This is the last shaft of a small gear motor: it takes the drive from a pinion and carries a road wheel. 12,000 a year.

Datum: the case's joint face on the shaft's axis, outward positive.
- Driving pinion: 13 teeth, module 0.5, 20°, profile shift +0.25, teeth thinned by 0.06 mm, at 4.7 to 7.6, axis 11.15 mm away. Under load the plays part the gears by 0.2 mm. Reduction 2.46.
- Plain plastic bearings at 8.0 to 9.4 and at -9.4 to -0.95. Their bores will be made to suit the shaft.
- An idler gear spins freely on the shaft from -0.9 to 5.35.
- Both ends take TT wheels: 5.4 mm across, flats 3.7 mm apart, 8 mm long, starting at ±10.3.

Loads: 22 N across the axis at 28.4, 0.08 N m at stall, and up to 60 N outward when a wheel is pulled off. Greased inside, dusty outside.

Gear and shaft in one piece leave no joint to slip, so I mould both in acetal, which also runs well in plastic bearings.

The ratio asks for 32 teeth. A shift of -0.25 answers the pinion's +0.25. Such a pair belongs 11.25 mm apart, so at 11.15 it meshes 0.1 mm deep until the load parts it. That takes 0.07 mm of backlash; teeth thinned by 0.06 mm on both gears give 0.12, which leaves 0.05. The gear lies at 5.4 to 7.6, just above the idler. The mould parts at its outer face, and the shaft tapers by 0.55° from there to both ends.

A collar 7.6 mm across stands on the gear and stops 0.2 mm short of the case wall. It takes the pull when a wheel comes off.

Bending is worst where the flats begin, 18.1 mm from the load. A 1.9 mm core runs in from each end to keep the wall even, and leaves a 2 mm web in the middle. The section keeps a modulus of 10 mm³: 22 x 18.1 / 10 = 40 MPa, against a yield near 65. Both ends have a 0.3 mm chamfer to start the wheel.

CAD program (FreeCAD, mm):

```python
"""Output shaft."""

import math
import FreeCAD as App
import Part
from FreeCAD import Vector

FINE_DRAFT = 0.55
CASE_W = 18.8
CASE_WALL = 1.4
SHAFT_D, SHAFT_FLATS, SHAFT_L, FLAT_L, SHAFT_CORE = 5.4, 3.7, 36.6, 8, 1.9  # the standard TT two-flat shaft
GEAR_GAP, END_PLAY = 0.05, 0.2  # between the gears of a stack, and over its top
MODULE, PRESSURE_ANGLE, TOOTH_THINNING = 0.5, 20, 0.06
MOTOR_PINION = (8, 0.25)
CROWN_PINION = (9, 0.4)
OUTPUT_WHEEL = (32, -0.25)
IDLER_TOP = 5.35
OUTPUT_BACK, OUTPUT_TOP = IDLER_TOP + GEAR_GAP, 7.6
CASE_FLOOR = CASE_W / 2 - CASE_WALL


def tan(degrees):
    return math.tan(math.radians(degrees))


def polar(radius, radians, height):
    return Vector(radius * math.cos(radians), radius * math.sin(radians), height)


def two_flats(under, height):
    r, y = (SHAFT_D - under) / 2, (SHAFT_FLATS - under) / 2
    x = math.sqrt(r**2 - y**2)
    a, b, c, d = [Vector(px, py, height) for px, py in ((x, -y), (x, y), (-x, y), (-x, -y))]
    return Part.Wire([
        Part.Arc(a, Vector(r, 0, height), b).toShape(),
        Part.LineSegment(b, c).toShape(),
        Part.Arc(c, Vector(-r, 0, height), d).toShape(),
        Part.LineSegment(d, a).toShape(),
    ])


def flatted_end(under, start, length):
    """The two-flat end of a TT shaft, which tapers by its draft."""
    return Part.makeLoft([two_flats(under, start), two_flats(under + 2 * abs(length) * tan(FINE_DRAFT), start + length)], True, True)


def involute(radians):
    return math.tan(radians) - radians


def half_tooth(gear, radius):
    """Half the angle that an involute tooth takes up at that radius. Teeth are thinned for backlash, except on MOTOR_PINION, another gear of the train."""
    (teeth, shift), alpha = gear, math.radians(PRESSURE_ANGLE)
    base = MODULE * teeth / 2 * math.cos(alpha)
    thickness = MODULE * (math.pi / 2 + 2 * shift * math.tan(alpha)) - (0 if gear == MOTOR_PINION else TOOTH_THINNING)
    return thickness / (MODULE * teeth) + involute(alpha) - involute(math.acos(min(base / radius, 1)))


def gear_outline(gear, height):
    """A spur gear with a tooth on +x. CROWN_PINION, another gear of the train, would get shorter tips."""
    teeth, shift = gear
    pitch = MODULE * teeth / 2
    root, tip = pitch + MODULE * (shift - 1.25), pitch + MODULE * (shift + (0.8 if gear == CROWN_PINION else 1))
    start = max(root, pitch * math.cos(math.radians(PRESSURE_ANGLE)))
    flank = (start, (start + tip) / 2, tip)
    step, foot = 2 * math.pi / teeth, half_tooth(gear, start)
    edges = []
    for k in range(teeth):
        mid = k * step
        if start > root:
            edges.append(Part.LineSegment(polar(root, mid - foot, height), polar(start, mid - foot, height)).toShape())
        edges.append(Part.Arc(*[polar(r, mid - half_tooth(gear, r), height) for r in flank]).toShape())
        edges.append(Part.Arc(*[polar(tip, mid + s * half_tooth(gear, tip), height) for s in (-1, 0, 1)]).toShape())
        edges.append(Part.Arc(*[polar(r, mid + half_tooth(gear, r), height) for r in reversed(flank)]).toShape())
        if start > root:
            edges.append(Part.LineSegment(polar(start, mid + foot, height), polar(root, mid + foot, height)).toShape())
        edges.append(Part.Arc(*[polar(root, mid + a, height) for a in (foot, step / 2, step - foot)]).toShape())
    return Part.Face(Part.Wire(edges))


def shaft_radius(z):
    """The output shaft tapers by its draft from the gear to both ends."""
    return SHAFT_D / 2 + (SHAFT_L / 2 - FLAT_L - (z if z > OUTPUT_BACK else -z)) * tan(FINE_DRAFT)


half, shoulder = SHAFT_L / 2, SHAFT_L / 2 - FLAT_L
shaft = Part.makeCone(SHAFT_D / 2, shaft_radius(OUTPUT_BACK), OUTPUT_BACK + shoulder, Vector(0, 0, -shoulder))
parts = [Part.makeCone(shaft_radius(OUTPUT_TOP), SHAFT_D / 2, shoulder - OUTPUT_TOP, Vector(0, 0, OUTPUT_TOP))]
for s in (1, -1):
    end = flatted_end(0, s * shoulder, s * FLAT_L)
    parts.append(end.makeChamfer(0.3, [e for e in end.Edges if abs(e.CenterOfMass.z - s * half) < 1e-4]))
parts.append(gear_outline(OUTPUT_WHEEL, OUTPUT_BACK).extrude(Vector(0, 0, OUTPUT_TOP - OUTPUT_BACK)))
parts.append(Part.makeCylinder(SHAFT_D / 2 + 1.1, CASE_FLOOR - END_PLAY - OUTPUT_TOP, Vector(0, 0, OUTPUT_TOP)))  # thrust collar
shaft = shaft.multiFuse(parts).removeSplitter()
for s in (-1, 1):  # cored from both ends
    shaft = shaft.cut(Part.makeCone(SHAFT_CORE / 2, SHAFT_CORE / 2 - 0.16, half - 1, Vector(0, 0, s * half), Vector(0, 0, -s)))

result = shaft
Part.show(result)
```
